- Leads twelve cables, a bundle about 44 mm across, down through the turning centre of a robot's base. It keeps them off the gearing that spins round it.
- Datum: the turret's top pad, measured downward. The tube stays with the turret.
- The pad has a 108 mm bore, 18 mm deep and open below, and four M5 threads on a 128 mm circle.
- A ball bearing, 100 × 125 × 13 mm, lies from 22 to 35 mm down. Its inner ring sits on this part and steadies a gear wheel against up to 2 kN.
- From 45 to 223 mm down, a hollow shaft with a 104 mm bore turns round it at about 600 rpm.
- Cable plugs up to 34 mm across must pass beside cables already in place.
- Grease surrounds the gear wheel.
- 200 a year.

Two diameters fix most of this part: 100 mm inside the bearing and 104 mm inside the spinning shaft. A 90 mm bore leaves a 5 mm wall, about 2 mm of running clearance and ample room for the bundle and a plug.

The bearing's 2 kN acts 28.5 mm below the pad. That is 57 N m on a section of 33 800 mm³, under 2 MPa, so 6061-T6 aluminium is strong enough. The part is turned from thick-walled tube, which keeps the register, bearing seat and bore concentric.

A 108 mm register centres it in the pad's bore and ends 0.5 mm above the bearing, so it doesn't press on the rings. The 144 mm flange, 10 mm thick, takes the four M5 screws and covers the opening over the grease.

The tube runs 225 mm down, 2 mm past the hollow shaft, and so keeps the cables off the shaft's turning wall and its lower edge. A tube that ended 218 mm down would leave the shaft's last 5 mm bare, and a cable that bends away sideways there could rub on the edge.

CAD program (CadQuery, mm):

```python
"""J1 cable tube. z runs upward from the underside of the robot's base; the turret's pad, the brief's datum, lies at z = 368."""

import cadquery as cq

PLAY, PILOT_PLAY = 0.04, 0.04  # comes off ground and turned shafts, and off spigots
LEAD = 0.8  # lead-in of bores and spigots
CLEAR = {3: 3.4, 4: 4.5, 5: 5.5, 6: 6.6, 8: 9, 10: 11, 12: 13.5, 16: 17.5}

J1_GEAR_Z = 321
J1_GEAR_W = 25
THIN_BEARING = (100, 125, 13)  # 6820
J1_TUBE_BORE, J1_TUBE_FLANGE, J1_TUBE_LIP, J1_TUBE_END = 90, 144, 10, 143  # it ends 2 below the hollow shaft, which reaches down to z = 145
J1_TUBE_SCREWS = (128, 4)  # bolt circle, count
TURRET_PAD = 368
TURRET_CENTRE = THIN_BEARING[0] + 8

shaft = (THIN_BEARING[0] - PLAY) / 2
spigot = (TURRET_CENTRE - PILOT_PLAY) / 2
flange = J1_TUBE_FLANGE / 2
bore = J1_TUBE_BORE / 2
shoulder = J1_GEAR_Z + J1_GEAR_W + 0.5
top = TURRET_PAD + J1_TUBE_LIP

# (radius, z) outline, with its outer corners broken
tube = (
    cq.Workplane("XZ")
    .polyline([
        (bore + LEAD, J1_TUBE_END),
        (shaft - LEAD, J1_TUBE_END),
        (shaft, J1_TUBE_END + LEAD),
        (shaft, shoulder),
        (spigot - LEAD, shoulder),
        (spigot, shoulder + LEAD),
        (spigot, TURRET_PAD),
        (flange - LEAD, TURRET_PAD),
        (flange, TURRET_PAD + LEAD),
        (flange, top - LEAD),
        (flange - LEAD, top),
        (bore + LEAD, top),
        (bore, top - LEAD),
        (bore, J1_TUBE_END + LEAD),
    ])
    .close()
    .revolve(360, (0, 0, 0), (0, 1, 0))
)

bolt_circle, count = J1_TUBE_SCREWS
result = (
    tube.faces(">Z")
    .workplane(origin=(0, 0, top))
    .polarArray(bolt_circle / 2, 180 / count, 360, count)
    .hole(CLEAR[5], J1_TUBE_LIP + 1)
)
```
